A side-window photomultiplier needs a housing that keeps out room light and electric fields and holds it behind a monochromator's exit slit. The slit, 1.5 x 8 mm and upright, is the datum; its light widens by a quarter of the distance travelled. The mounting face round it has two M4 threads, 38 mm apart and level. The tube hangs upright from a socket 49 mm above the slit, where its cathode is in line with the light. Its glass is 28.5 mm across, its base 32.2 mm across and 14 mm long, and it reaches 79 mm below the socket. The socket's 40 mm square flange has M3 holes at (-15, -15) and (15, 15) from the tube's axis, and seals on a 34 x 1.5 mm O-ring. The assembly passes through a 56 mm square opening in the bed, centred 25 mm behind the slit; the base pan is 95.8 mm below the socket. We need 1,000 a year.

The shield is a sawn length of 50 mm square aluminium bar, 84 mm long, bored from the top and drilled from the front. At 1,000 a year that needs no tooling, and solid metal has no seams to leak light. It also screens the tube once earthed through its screws.

The bore is 31 mm for the glass, opened to 34 mm over the top 18 mm for the base. It stops 3 mm above the bottom, which leaves 2 mm under the tube. A 1.2 mm deep recess at the top takes the O-ring.

The tube's axis lies 27 mm behind the front face, so the light crosses 11.5 mm of wall. There it is 8 + 11.5 / 4 = 10.9 mm high, and a 14 mm window passes it all. The two M4 screws run through the full 50 mm beside the bore, with 1.25 mm of metal between. The 50 mm section passes the bed's opening with 3 mm to spare on each side.

The model, in OpenSCAD:

```openscad
// Shield. The tube hangs in it from z = 0, its cathode behind the window.

$fn = 96;

BEAM = 60;
PORT_SCREWS = 38;
SHIELD = 50;
SHIELD_Z = 25;
SHIELD_WINDOW = 14;
PMT_OFFSET = 27;
PMT_BORE = 31;
CATHODE = 49;
SOCKET_SCREWS = [[-15, -15], [15, 15]];
BASE_BORE = 34;  // the tube's 11-pin base, JEDEC B11-88, is 32.2 across
BASE_DEPTH = 18;
O_RING_SEAT = [37.6, 1.2];

height = BEAM + CATHODE - SHIELD_Z;
eps = 0.01;

// Drills down from z = 0.
module hole(r, depth) {
    translate([0, 0, -depth])
        cylinder(r = r, h = depth + eps);
}

difference() {
    translate([-SHIELD / 2, -PMT_OFFSET, -height])
        cube([SHIELD, SHIELD, height]);

    hole(PMT_BORE / 2, height - 3);
    hole(BASE_BORE / 2, BASE_DEPTH);
    hole(O_RING_SEAT[0] / 2, O_RING_SEAT[1]);

    for (p = SOCKET_SCREWS)
        translate(p) {
            hole(1.5, 7);
            hole(1.25, 10);
        }

    translate([0, -PMT_OFFSET, -CATHODE])
        rotate([90, 0, 0]) {
            hole(SHIELD_WINDOW / 2, PMT_OFFSET);
            for (x = [-PORT_SCREWS / 2, PORT_SCREWS / 2])
                translate([x, 0, 0])
                    hole(2.25, SHIELD + eps);
        }
}
```
